The spring chamber of a small air cylinder needs a lid. Heights are from the joint face, outward.

- Housing: 38.1 mm square, with an 18 mm bore on its centre. An O-ring lies in the housing's own recess, 22 mm outside, and needs a flat face.
- Two M4 screws pass through at (16, 16) and (-16, -16) mm from the centre.
- Inside, the moving plunger's tail comes to within 7.5 mm of the joint face.
- On the centre, an M5 screw closes the chamber, sealed under its head by a 5 × 1.5 mm O-ring. With a longer screw there, a fitter must be able to push the plunger in by hand against 96 N of spring.
- Air at up to 4.8 bar; wiped with water and dilute alcohol.
- 300 a year.

Air at 4.8 bar on the 22 mm seal pushes with 182 N, or 91 N on each screw. A 3 mm plate is enough: 91 N at 22.6 mm on a 38 × 3 mm section bends it with about 36 MPa.

Three millimetres is too little thread for the jacking screw, though. A 17.9 mm stub therefore reaches 6 mm into the bore. It gives the M5 thread 7.8 mm of length, centres the cap, and stays 1.5 mm clear of the plunger's tail.

A recess 8.5 mm wide and 1.2 mm deep round the screw hole takes the small O-ring, squeezed 20%. The inner face round the stub stays flat for the housing's ring. Two 4.3 mm holes pass the M4 screws.

The cap is milled from 38.1 mm square aluminium bar in two set-ups, so its sides match the housing, and then anodised against wiping.

The part in OpenSCAD (millimetres):

```openscad
// End cap.

$fn = 96;

CLEARANCE_M4 = 4.3;
BLOCK = 38.1;
CAP_T = 3;
CORNERS = [[16, 16], [-16, -16]];
CHAMBER_D = 18;
CAP_STUB_H = 6;
STUB_PLAY = 0.1;
GLAND_DEPTH = 1.2;
SCREW_GLAND_D = 8.5;
eps = 0.01;

module boss(d, low, high) {
    translate([0, 0, low])
        cylinder(d = d, h = high - low);
}

module cap() {
    difference() {
        union() {
            translate([-BLOCK / 2, -BLOCK / 2, 0])
                cube([BLOCK, BLOCK, CAP_T]);
            boss(CHAMBER_D - STUB_PLAY, -CAP_STUB_H, CAP_T / 2);
        }
        // a longer screw jacks the plunger in without air
        boss(5, -CAP_STUB_H - eps, CAP_T + eps);
        boss(SCREW_GLAND_D, CAP_T - GLAND_DEPTH, CAP_T + eps);
        for (p = CORNERS)
            translate(p)
                boss(CLEARANCE_M4, -eps, CAP_T + eps);
    }
}

cap();
```
